All supplies enter our robot through one removable panel on the side of its cast base. You are designing the panel; we build 400 robots a year.

Take the middle of the four M6 threads in the base as datum; they lie at ±140 mm across and ±76 mm up. The window behind runs ±132 mm across, from 68 mm below to 60 mm above, with corners of 12 mm radius.

Outside, the panel carries:
- a power housing, flange 140 × 43, cut-out 108 × 35, M4 screws on 130 × 32
- a signal housing, flange 113 × 43, cut-out 82 × 35, M4 screws on 103 × 32
- a battery box, 124 × 70, with two M4 threads 96 apart; its lead leaves from the middle of its back
- an M16 air fitting, with a nut 22 across flats inside

Inside it carries an 80 × 50 circuit board on M3 standoffs, 70 × 40 apart. Expect coolant splash and rough hands on the plugs.

Everything has to fit over one window and come off as one unit for wiring on the bench. A flat sheet is enough: 3 mm S235, laser-cut with all its openings in one go, given one weld stud, then painted.

At 300 × 172 mm the sheet laps the window by 18 mm at the sides and below, and by 26 mm above. The two housings stand side by side in the lower row, with 5.5 mm between their flanges. Their cut-outs differ in length, so they can't be fitted in each other's place.

The battery box sits above the power housing. A Ø10 hole behind its middle takes the lead straight inside, where it isn't exposed. The board hangs beside it on four Ø3.4 holes, a short lead away. The air fitting has a Ø16.5 hole at the outer end, where its nut clears the board. Four Ø6.6 holes fix the panel to the base.

A bare lap could leak between screws 280 mm apart, so a gasket of soft closed-cell nitrile foam, 3 mm thick and 8 mm wide, is glued to the panel's back round the window and inside the screws. A washer glued behind the sheet at each screw, 1.6 mm thick and 12 mm across, limits the squeeze to 1.4 mm. The foam may push back with 0.03 N/mm² at most when squeezed by a quarter: the sheet then bows by about 0.6 mm between the screws, which leaves 0.8 mm of squeeze there. The gasket's corners follow the window's, with 20 mm radius outside, to pass the lower two washers by 2 mm. The battery box, the air fitting and the heads of the board's four screws are bedded on sealant, or coolant would creep through the holes behind them.

The sheet carries the 200 V housing and its paint insulates it from the base, so without an earth point a fault could leave it live. An M6 stud, 16 mm long, is welded to its back between the two cut-outs, 13 mm left of the datum and 38 mm below it as seen from outside. The stud stays free of paint and takes a 6 mm² earth lead to the base. The base's designer is asked for an M6 thread for this lead alone, 10 mm deep, in a bare machined face inside.

CAD program (build123d, mm):

```python
"""Connector panel."""

import math
from typing import NamedTuple
from build123d import *

CLEAR = {3: 3.4, 4: 4.5, 5: 5.5, 6: 6.6, 8: 9, 10: 11, 12: 13.5, 16: 17.5}  # ISO 273, medium


def oblong(u0, u1, v0, v1, radius=0):
    return [(u0, v0, radius), (u1, v0, radius), (u1, v1, radius), (u0, v1, radius)]


def grid(half_u, half_v, centre=(0, 0)):
    return [(centre[0] + a * half_u, centre[1] + b * half_v) for a in (-1, 1) for b in (-1, 1)]


PANEL_HALF = 150
PANEL_HIGH = 86
PANEL_T = 3
PANEL_POINTS = grid(PANEL_HALF - 10, PANEL_HIGH - 10)
BOARD_POINTS = grid(35, 20)
BOARD_AT = (-45, 24)
BATTERY_AT = (66, 38)
AIR_INLET = (-108, 14)
EARTH_STUD_AT = (-13, -38)
EARTH_STUD = (6, 16)  # M6, free of paint: diameter, length


class Receptacle(NamedTuple):
    """A bulkhead housing of a rectangular heavy-duty connector, with its inserts"""
    at: tuple
    length: float
    cut_out: float
    contacts: tuple  # diameter, pitch, columns, rows and place of each insert


POWER_PLUG = Receptacle((60, -38), 140, 108, ((4, 9, 3, 3, -30), (1.6, 6, 6, 4, 22)))  # size 24B
SIGNAL_PLUG = Receptacle((-72, -38), 113, 82, ((1.6, 4.5, 12, 6, 0),))  # size 16B
PLUG_CUT_OUT = 35


def outline(corners):
    """A face from corners (u, v) or (u, v, radius)."""
    points, ends, edges = [Vector(c[0], c[1]) for c in corners], [], []
    for k, corner in enumerate(corners):
        at, radius = points[k], corner[2] if len(corner) > 2 else 0
        back, on = (points[k - 1] - at).normalized(), (points[(k + 1) % len(points)] - at).normalized()
        half = math.radians(back.get_angle(on)) / 2
        run = radius / math.tan(half)
        ends.append((at + back * run, at + (back + on).normalized() * (radius / math.sin(half) - radius) if radius else None, at + on * run))
    for k, (start, crown, end) in enumerate(ends):
        if crown is not None:
            edges.append(Edge.make_three_point_arc(start, crown, end))
        edges.append(Edge.make_line(end, ends[(k + 1) % len(ends)][0]))
    face = Face(Wire(edges))
    return face if face.normal_at().Z > 0 else -face


def make_plate(corners, thickness, *holes):
    """holes: (diameter, points)."""
    with BuildPart() as plate:
        with BuildSketch():
            add(outline(corners))
            for d, points in holes:
                with Locations(*points):
                    Circle(d / 2, mode=Mode.SUBTRACT)
        extrude(amount=thickness)
    return plate.part


PANEL_OUTLINE = oblong(-PANEL_HALF, PANEL_HALF, -PANEL_HIGH, PANEL_HIGH, 4)
BOARD_POSTS = [(BOARD_AT[0] + u, BOARD_AT[1] + v) for u, v in BOARD_POINTS]
BATTERY_POINTS = [(-48, 0), (48, 0)]
moved = lambda points, to: [(u + to[0], v + to[1]) for u, v in points]


def plug_screws(plug):
    return grid(plug.length / 2 - 5, 16)


PLUG_SCREWS = [p for plug in (POWER_PLUG, SIGNAL_PLUG) for p in moved(plug_screws(plug), plug.at)]

# The foam gasket is glued to the back after painting: 280 x 144 outside, 264 x 128 inside, its middle 4 below the datum.
with BuildPart() as panel:
    add(make_plate(PANEL_OUTLINE, PANEL_T, (CLEAR[6], PANEL_POINTS), (CLEAR[4], PLUG_SCREWS + moved(BATTERY_POINTS, BATTERY_AT)), (CLEAR[3], BOARD_POSTS), (10, [BATTERY_AT]), (16.5, [AIR_INLET])))
    for plug in (POWER_PLUG, SIGNAL_PLUG):
        with Locations(plug.at):
            Box(plug.cut_out, PLUG_CUT_OUT, 3 * PANEL_T, mode=Mode.SUBTRACT)
    with Locations(EARTH_STUD_AT):  # welded to the back
        Cylinder(EARTH_STUD[0] / 2, EARTH_STUD[1], align=(Align.CENTER, Align.CENTER, Align.MAX))

result = panel.part
```
